The 2 m bed of a sheet shear must sag straight down under a 1,954 N cut at mid length, because any sideways movement changes the blade gap, and at present its section is lopsided. At the rear hangs a 15 mm apron, 110 mm deep below the table's top over most of its length; from its front face a 6 mm table plate and a 10 mm lower plate reach 108 mm forward, with the lower plate's underside 56 below the table's top. We need a piece that restores the balance, 300 a year, fixed under that lower plate and kept between the bed's two supports, whose inner ends are 925 mm either side of the middle.

The apron puts much of the steel low at the rear, so the section's stiff axis leans and a vertical load also moves the blade sideways. The remedy is steel low at the front.

A strip of 6 mm S235, standing on edge 63 mm deep, does this with little mass. Its front face lies 93 mm ahead of the apron, close to the plate's front edge, where each square millimetre counts most. The 15 mm of plate left in front of it gives room for the weld.

It is 1,830 mm long and so stops 10 mm short of each support. Over the last 60 mm the depth tapers from 63 to 15, since the bending moment is small near the supports, and the corners are rounded at 15. It is a flat laser-cut part with no holes or bends, painted with the bed.

CAD program (build123d, mm):

```python
"""Keel. Hangs under the lower plate, between the bed's two supports. The origin is the middle of its top front edge."""

from build123d import *

KEEL_X = 915
KEEL_H = 63
KEEL_T = 6
KEEL_TIP = 15
KEEL_TAPER = 60


def both_halves(half):
    """A symmetric outline from its right half, given from the bottom up."""
    return [*half, *[(-u, v) for u, v in reversed(half)]]


with BuildPart() as keel:
    with BuildSketch(Plane.XZ) as outline:
        Polygon(*both_halves([(KEEL_X - KEEL_TAPER, -KEEL_H), (KEEL_X, -KEEL_TIP), (KEEL_X, 0)]), align=None)
        fillet(outline.vertices().sort_by(Axis.Y)[:4], KEEL_TIP)
    extrude(amount=-KEEL_T)

result = keel.part
```
